A drone's camera unit hangs on soft rubber cups, and your plate is the floor under them. The datum is the hub's centre, with angles from the nose boom.

Eight posts, 8 mm across with M4 threads, end on your plate's upper face at radius 78, from 22.5 degrees in 45 degree steps. A cup of 19 mm diameter sits round each. The unit's own plate, 176 mm across, rests on the cups. In flight they press down with 32 N in all, and 60 N at full thrust. If the cups tear, that plate must not fall through.

A 37 mm shaft passes the centre and moves a few millimetres. A pinion circles below, its top 10 mm under the posts' ends; a hard landing closes this by about 3 mm. A status lamp, 8 x 32 mm, stands on your plate at radius 94 and 225 degrees. Quantity: 40 a year.

At full thrust each cup presses with only 7.5 N, right beside a screw that holds the plate. So 2 mm phenolic laminate is enough, and it is light.

The plate is a ring, 180 mm outside and 124 mm inside. The cups reach from radius 68.5 to 87.5, so each stands wholly on it. The camera unit's plate is 176 mm across and can't pass the 124 mm opening, even with every cup gone. The opening clears the shaft with plenty of room to sway.

Height is tight below. The sheet takes 2 mm and M4 button heads 2.2 mm, which leaves 5.8 mm to the pinion, or about 2.8 mm in a hard landing. An ear, 36 mm wide and reaching to radius 99, carries the lamp. Its corners are rounded by 3 mm. The ring is routed in one set-up.

The part in build123d (millimetres):

```python
"""Catch plate."""

from build123d import *

PLATE = 2
M4_HOLE = 4.5
BOOMS = 8
BETWEEN_BOOMS = 180 / BOOMS
ISOLATOR_R = 78
CATCH_R, CATCH_BORE, LAMP, LAMP_R, LAMP_ANGLE = 90, 124, (8, 32, 21), 94, 225

with BuildPart() as plate:
    with BuildSketch() as shape:
        Circle(CATCH_R)
        with PolarLocations(CATCH_R - 5, 1, LAMP_ANGLE):
            Rectangle(2 * (LAMP_R + LAMP[0] / 2 + 6 - CATCH_R), LAMP[1] + 4)
        fillet([v for v in shape.vertices() if v.X < 0], 3)
        Circle(CATCH_BORE / 2, mode=Mode.SUBTRACT)
        with PolarLocations(ISOLATOR_R, BOOMS, BETWEEN_BOOMS):
            Circle(M4_HOLE / 2, mode=Mode.SUBTRACT)
    extrude(amount=PLATE)

result = plate.part
```
